A plug-in blade enters a jaw made of two of these, one above and one below. Distances run forward from the end of the copper lug that carries them.
- The lug is 2 mm thick, with a flat land 3.5 mm long behind its end for fixing.
- The blade is 1.5 mm thick and 13 mm wide, on the lug's middle plane. Plugged in, its tip is 8.8 mm from the lug, and the plate it is bent from is 17.3 mm away.
- A separate steel clip squeezes the pair 10.9 mm out, with about 12 N on each.
- 63 A is shared by the two; contact grease is used.
- The blade may arrive slightly high or low.
- Yearly need: 200,000.

Each leaf carries 31.5 A, and 15 × 0.6 mm of copper gives 9 mm², or 3.5 A/mm². Copper that thin still bends to follow the blade. Its own spring force is only a few newtons and would fade with heat, so the clip supplies the lasting force.

The leaf is stamped and formed, then welded on its 3.5 mm land. From the lug it leans inward by 1.6° over 13 mm, so a pair stands about 1.3 mm apart at the crest. The 1.5 mm blade always spreads it and touches there, 13.5 mm out and well behind the blade's tip.

Beyond the crest a 2.5 mm lip opens at 18°. A pair of lips makes a mouth of about 2.9 mm to catch a blade that is off centre. The leaf ends 16 mm out, short of the blade's plate.

The part in FreeCAD (millimetres):

```python
"""Jaw leaf. As formed: the blade spreads it."""

import FreeCAD as App
import Part
from FreeCAD import Vector
from math import cos, radians, tan

LEAF_T, LEAF_W, LEAF_BEND, LEAF_LAP, LEAF_FLAT, LEAF_ARM, LEAF_LIP, LEAF_IN, LEAF_OUT = 0.6, 15, 1.2, 3.5, 4, 13, 2.5, 1.6, 18
LEAF_KNEE, LEAF_CREST = LEAF_LAP - LEAF_FLAT, LEAF_T / 2 - LEAF_ARM * tan(radians(LEAF_IN))
LEAF_PATH = [(LEAF_LAP, LEAF_T / 2), (LEAF_KNEE, LEAF_T / 2), (LEAF_KNEE - LEAF_ARM, LEAF_CREST),
             (LEAF_KNEE - LEAF_ARM - LEAF_LIP, LEAF_CREST + LEAF_LIP * tan(radians(LEAF_OUT)))]
CORNER_R = 0.6


def strip_side(points, radius, offset):
    """Edges of one side of the strip, with its first and last point."""
    def shift(direction):
        return Vector(1, 0, 0).cross(direction).normalize() * offset

    edges = []
    first = start = points[0] + shift(points[1] - points[0])
    for before, corner, after in zip(points, points[1:], points[2:]):
        u = (corner - before).normalize()
        v = (after - corner).normalize()
        half = u.getAngle(v) / 2
        trim = radius * tan(half)
        inward = (v - u).normalize()
        a = corner - u * trim + shift(u)
        m = corner + inward * (radius / cos(half) - radius) + shift(u + v)
        b = corner + v * trim + shift(v)
        edges += [Part.LineSegment(start, a).toShape(), Part.Arc(a, m, b).toShape()]
        start = b
    last = points[-1] + shift(points[-1] - points[-2])
    edges.append(Part.LineSegment(start, last).toShape())
    return edges, first, last


def strip_section(middle, thickness, bend):
    """Sheet bent along the corners of its middle line."""
    points = [Vector(0, y, z) for y, z in middle]
    radius = bend + thickness / 2
    side_a, first_a, last_a = strip_side(points, radius, thickness / 2)
    side_b, first_b, last_b = strip_side(points, radius, -thickness / 2)
    outline = side_a + [Part.LineSegment(last_a, last_b).toShape()]
    outline += side_b[::-1] + [Part.LineSegment(first_b, first_a).toShape()]
    return Part.Face(Part.Wire(outline))


def bent_strip(middle, thickness, bend, width):
    section = strip_section(middle, thickness, bend)
    return section.translated(Vector(-width / 2, 0, 0)).extrude(Vector(width, 0, 0))


def round_corners(piece, thickness):
    """Rounds the corners of a stamped outline."""
    corners = [e for e in piece.Edges if isinstance(e.Curve, Part.Line) and abs(e.Length - thickness) < 1e-4]
    return piece.makeFillet(CORNER_R, corners)


leaf = bent_strip(LEAF_PATH, LEAF_T, LEAF_BEND, LEAF_W)
leaf = round_corners(leaf, LEAF_T)

result = leaf
Part.show(result)
```
